Each gull-wing door hangs on two arms, and this is the rear one, 40 a year: it links a hinge pin under the roof to the door's waist rail and carries the curved glass between them. In its own plane the pin, in a bush of 10 mm outside diameter, lies 40 mm from the cabin's centre, and the rail's middle is 631 mm lower with its inboard face 375 mm out. The fixed roof panel ends 88 mm out and about 24 mm above the pin, and the door must swing 70 degrees round that edge, until the arm meets a fixed stop: a screw head 13 mm across, 90 mm out and level with the pin. A release lever sweeps past the rail inboard of 352 mm. A 20 mm tube ties it to the front arm, 150 mm out and 17 mm below the pin. The glass is bonded at three places, and an open door loads the pin end with up to 22 N m.

The hinge is hidden under a fixed panel, so a straight arm would strike that panel's edge as the door rises. The edge is about 54 mm from the pin. I give the arm a gooseneck with a hollow of 60 mm radius about the pin, and the edge stays inside it through the whole swing. The stop reaches 56.5 mm from the pin, so it lies in the hollow too, and at 70 degrees the straight part of the neck lands on it.

The rib is laser cut from 8 mm 6061 plate, flat, with the bush hole reamed to 10. The narrowest part of the neck is 22 wide. If it alone carried 22 N m, it would see 34 MPa.

Below the neck, a band 30 deep follows the glass, 11 mm inside its outer face. Three flats take the bond pads, because foam will not hold evenly on a curved edge. Holes of 14 mm lighten the band.

The foot stands against the rail's inboard face and is only 16 wide, so the release lever passes with about 7 mm to spare.

The part in CadQuery (millimetres):

```python
"""Rear rib."""

import math
import cadquery as cq

PROFILE = [(0, 840), (33, 966), (127, 1056), (314, 1158), (615, 1270), (923, 1356), (1240, 1420), (1522, 1460),
           (1714, 1464), (1830, 1406), (1937, 1239), (2068, 940), (2169, 638), (2200, 446), (2160, 326), (2025, 269),
           (1745, 244), (1288, 235), (845, 249), (476, 278), (245, 316), (122, 388), (39, 581)]
HALF_WIDTH = 405
WIDEST = cq.Vector(1340, 0, 790)
FULLNESS, ROOF_EASE = 5.5, 1.2  # the flank is flat, the roof rounder than the belly
DRAFT = 0.025  # each half leans in from the centre seam
LEVELS = (-0.16, -0.08, 0, 0.1, 0.2, 0.3, 0.4, 0.5, 0.6, 0.69, 0.77, 0.84, 0.89, 0.93, 0.96, 0.98, 0.991, 0.9965, 0.999)
WALL = 3
WAIST_Z = 760
PLAY = 0.2
FORMER_ARCS = 12
TAB_W = 24
PAD_GAP = 5
RAIL = 25
HINGE_AT = (705, 1265)
HINGE_SLOPE = 13
HINGE_Y = 40
HINGE_SPAN = 480
RIB_T, RIB_INSET, RIB_DEPTH, RIB_HUB, RIB_FOOT, RIB_HOLES = 8, 11, 30, 11, 70, (14, 28)
RIB_FOOT_W = (30, 16)  # the latch lever passes the rear one
NECK_INNER = 60
NECK_OUTER = 92
RIB_PADS = (72, 48, 22)  # degrees above level, from the cabin's middle
BUSHING_D = 10
BUSHING_FLANGE = 1
SLEEVES = {"Hinge": (2, 10), "Anchor": (16, 11), "Strut": (5, 11)}  # lengths of collar and journal
TOP_RAIL_AT = (150, -17)
DOOR_RAIL_Y = 387.3
AFT, ACROSS, UP = cq.Vector(1, 0, 0), cq.Vector(0, 1, 0), cq.Vector(0, 0, 1)


def sin(angle):
    return math.sin(math.radians(angle))


def cos(angle):
    return math.cos(math.radians(angle))


def span(x0, x1, y0, y1):
    """A plate, as thick as the rib, between these limits."""
    return cq.Workplane(origin=((x0 + x1) / 2, (y0 + y1) / 2, 0)).box(abs(x1 - x0), abs(y1 - y0), RIB_T)


def disc(radius, *centres):
    """Round plates, as thick as the rib, at these centres."""
    return cq.Workplane().pushPoints(centres).circle(radius).extrude(RIB_T / 2, both=True)


def plate(wire):
    """A plate, as thick as the rib, with this outline."""
    return cq.Workplane().add(wire).toPending().extrude(RIB_T / 2, both=True)


OUTLINE = cq.Edge.makeSpline([cq.Vector(x, 0, z) for x, z in PROFILE], periodic=True)
RAYS = sorted((math.atan2(ray.z, ray.x), ray.Length) for ray in (OUTLINE.positionAt(k / 1000) - WIDEST for k in range(1000)))


def drawn_in(level, rise):
    """The share of the side profile that is left at this share of the half width, in a direction that rises so steeply."""
    return (1 - level**2) ** (1 / (FULLNESS - ROOF_EASE * rise)) * (1 - DRAFT * level)


def outside(point):
    """Above 0 outside the skin, below 0 inside."""
    x, y, z = (point - WIDEST).toTuple()
    angle, level = math.atan2(z, x), min(abs(y) / HALF_WIDTH, LEVELS[-1])
    k = sum(a < angle for a, _ in RAYS)
    (a0, r0), (a1, r1) = RAYS[k - 1], RAYS[k % len(RAYS)]
    radius = r0 + (r1 - r0) * ((angle - a0) % math.tau) / ((a1 - a0) % math.tau)
    return max(math.hypot(x, z) - radius * drawn_in(level, math.sin(angle)), abs(y) - HALF_WIDTH * LEVELS[-1])


def meets_skin(start, way):
    """Where a line from inside meets the outer face, and the outward direction there."""
    point, step = start, way.normalized() * WIDEST.x
    while step.Length > 1e-4:
        step = step * 0.5
        point = point + step * -math.copysign(1, outside(point))
    slope = [outside(point + axis * 0.01) - outside(point - axis * 0.01) for axis in (AFT, ACROSS, UP)]
    return point, cq.Vector(*slope).normalized()


HINGE = cq.Plane(origin=(HINGE_AT[0], 0, HINGE_AT[1]), xDir=ACROSS, normal=(cos(HINGE_SLOPE), 0, sin(HINGE_SLOPE)))


def skin_points(plane, centre, inset, start):
    """Half of the line on which the plane cuts the skin, inset deep, and the inward direction at each point."""
    for k in range(2 * FORMER_ARCS + 1):
        angle = start + 90 * k / FORMER_ARCS
        point, normal = meets_skin(plane.toWorldCoords(centre), plane.xDir * cos(angle) + plane.yDir * sin(angle))
        outward = cq.Vector(normal.dot(plane.xDir), normal.dot(plane.yDir), 0)
        point = plane.toLocalCoords(point) - outward * (inset / outward.Length**2)
        yield cq.Vector(point.x, point.y, 0), outward.normalized() * -1


def skin_section(plane, centre, inset, width):
    """Outer and inner outline, in arcs, of a band that follows the skin all round a centre."""
    points, wires = list(skin_points(plane, centre, inset, 90)), []
    for depth in (0, width):
        line = [p + inward * depth for p, inward in points]
        for k in (0, -1):
            line[k] = cq.Vector(centre[0], line[k].y, 0)
        line += [cq.Vector(-p.x, p.y, 0) for p in line[-2::-1]]
        edges = []
        for k in range(0, 4 * FORMER_ARCS, 2):
            a, b, c = line[k:k + 3]
            if (b - a).cross((c - a).normalized()).Length > PLAY:
                edges.append(cq.Edge.makeThreePointArc(a, b, c))
            else:
                edges.append(cq.Edge.makeLine(a, c))
        wires.append(cq.Wire.assembleEdges(edges))
    return wires


PIVOT = (HINGE_Y, 0)
HINGE_COLLAR = SLEEVES["Hinge"][0]
RIB_AT = [start + HINGE_COLLAR + BUSHING_FLANGE + RIB_T / 2 for start in (0, HINGE_SPAN)]
RIB_CENTRE = (0, -HALF_WIDTH)
RAIL_INSIDE = DOOR_RAIL_Y - RAIL / 2


def land(plane, rise):
    """The flat, in the rib's outline, under a pad that the rib's edge carries."""
    point, normal = meets_skin(plane.toWorldCoords(RIB_CENTRE), plane.xDir * cos(rise) + plane.yDir * sin(rise))
    seat = HINGE.toLocalCoords(point - normal * (WALL + PAD_GAP))
    angle = math.degrees(math.atan2(normal.dot(HINGE.yDir), normal.dot(HINGE.xDir)))
    flat = span(-RIB_DEPTH / 2, 0, -TAB_W / 2, TAB_W / 2)
    return flat.rotate((0, 0, 0), (0, 0, 1), angle).translate((seat.x, seat.y, 0))


k = 1

plane = cq.Plane(origin=HINGE.origin + HINGE.zDir * RIB_AT[k], xDir=HINGE.xDir, normal=HINGE.zDir)
outer, inner = skin_section(plane, RIB_CENTRE, RIB_INSET, RIB_DEPTH)
waist = (WAIST_Z - plane.origin.z) / cos(HINGE_SLOPE)
middle = skin_section(plane, RIB_CENTRE, RIB_INSET + RIB_DEPTH / 2, 0)[0]
length = middle.Length()
holes = [middle.positionAt(step * RIB_HOLES[1] / length) for step in range(int(length / RIB_HOLES[1]))]
holes = [(p.x, p.y) for p in holes if p.x > TOP_RAIL_AT[0] + RIB_DEPTH and p.y > waist + RIB_FOOT]

neck = disc(NECK_OUTER, PIVOT).intersect(span(HINGE_Y - RIB_HUB, HALF_WIDTH, -NECK_OUTER, -RIB_HUB))

rib = (
    plate(outer)
    .cut(plate(inner))
    .intersect(span(HINGE_Y, HALF_WIDTH, waist - RAIL / 2, HALF_WIDTH))
    .union(neck)
    .union(span(RAIL_INSIDE - RIB_FOOT_W[k], RAIL_INSIDE, waist - RAIL / 2, waist + RIB_FOOT))
)
for angle in RIB_PADS:
    rib = rib.union(land(plane, angle))
rib = (
    rib.cut(span(RAIL_INSIDE, HALF_WIDTH, waist - RAIL, waist + RAIL))
    .cut(disc(NECK_INNER, PIVOT))
    .union(disc(RIB_HUB, PIVOT))
    .union(span(HINGE_Y - RIB_HUB, HINGE_Y + RIB_HUB, -NECK_INNER - RIB_HUB, 0))
    .cut(disc(BUSHING_D / 2, PIVOT))
    .cut(disc(RIB_HOLES[0] / 2, *holes))
)

result = rib
```
